- Covers the infrared receiver on top of a robot vacuum, and carries the small mirror above it. Remote signals arrive level, from all round.
- Datum: underside of the top panel, on the receiver's axis; heights upward.
- Panel: 3.5 mm thick, with a 22.3 mm hole. Below it 3 mm are free, out to a radius of 14 mm.
- Receiver: its eye lies at −1 mm.
- Mirror: 14 mm across, from 4.8 to 10.4 mm high, with a blind 3.1 mm hole from above whose floor must hang at 8 mm.
- Nothing may stand more than 14.5 mm above the datum.
- It gets knocked when the robot drives under low furniture at 0.24 m/s.
- 30,000 a year.

The dome must pass infrared and take knocks, which points to tinted polycarbonate, moulded in polished steel.

It goes in from below. A 26 mm flange, 1.5 mm thick, is glued under the panel, so a pull can't draw the dome out. The hole's edge takes a knock from the side; against a push from above only the glue holds. The gate sits on this hidden flange.

The 22 mm body rises 14.5 mm, all that is allowed, which leaves room for the mirror. Its wall is 1.5 mm all over. The outer edge has a radius of 8 and the inner 6.5 about the same centre, so the wall stays even where the level rays cross it, and bends them little.

From the ceiling a 3 mm peg hangs down to 8 mm. The mirror's hole bottoms on its end, which sets the mirror's height over the receiver. The peg widens upward by 0.6 degrees to leave the mould.

The part in CadQuery (millimetres):

```python
"""Receiver dome."""

import cadquery as cq

SKIN = 3.5
SLIGHT = 0.6
TOP = 91
HEIGHT = 102
LINING = TOP - SKIN
DOME_D = 22
MIRROR_PEG = (3, 95.5)


def make_dome():
    """Cover of the infrared receiver. z counts from the floor; the underside of the top panel, the brief's datum, is at z = LINING = 87.5."""
    r, low = DOME_D / 2, LINING
    outer, inner = (r - 0.3, HEIGHT), (r - 1.8, HEIGHT - 1.5)
    corners = [
        (r - 1.5, low - 1.5),
        (r + 2, low - 1.5),
        (r + 2, low),
        (r, low),
        outer,
        (0, HEIGHT),
        (0, HEIGHT - 1.5),
        inner,
    ]
    profile = (
        cq.Sketch()
        .polygon(corners + corners[:1])
        .vertices(cq.selectors.NearestToPointSelector((*outer, 0)))
        .fillet(8)
        .reset()
        .vertices(cq.selectors.NearestToPointSelector((*inner, 0)))
        .fillet(6.5)
        .reset()
    )
    dome = cq.Workplane("XZ").placeSketch(profile).revolve(360, (0, 0, 0), (0, 1, 0))

    d, z0 = MIRROR_PEG
    peg = (
        cq.Workplane("XY", origin=(0, 0, z0))
        .circle(d / 2)
        .extrude(HEIGHT - 1 - z0, taper=-SLIGHT)
    )
    return dome.union(peg)


result = make_dome()
```
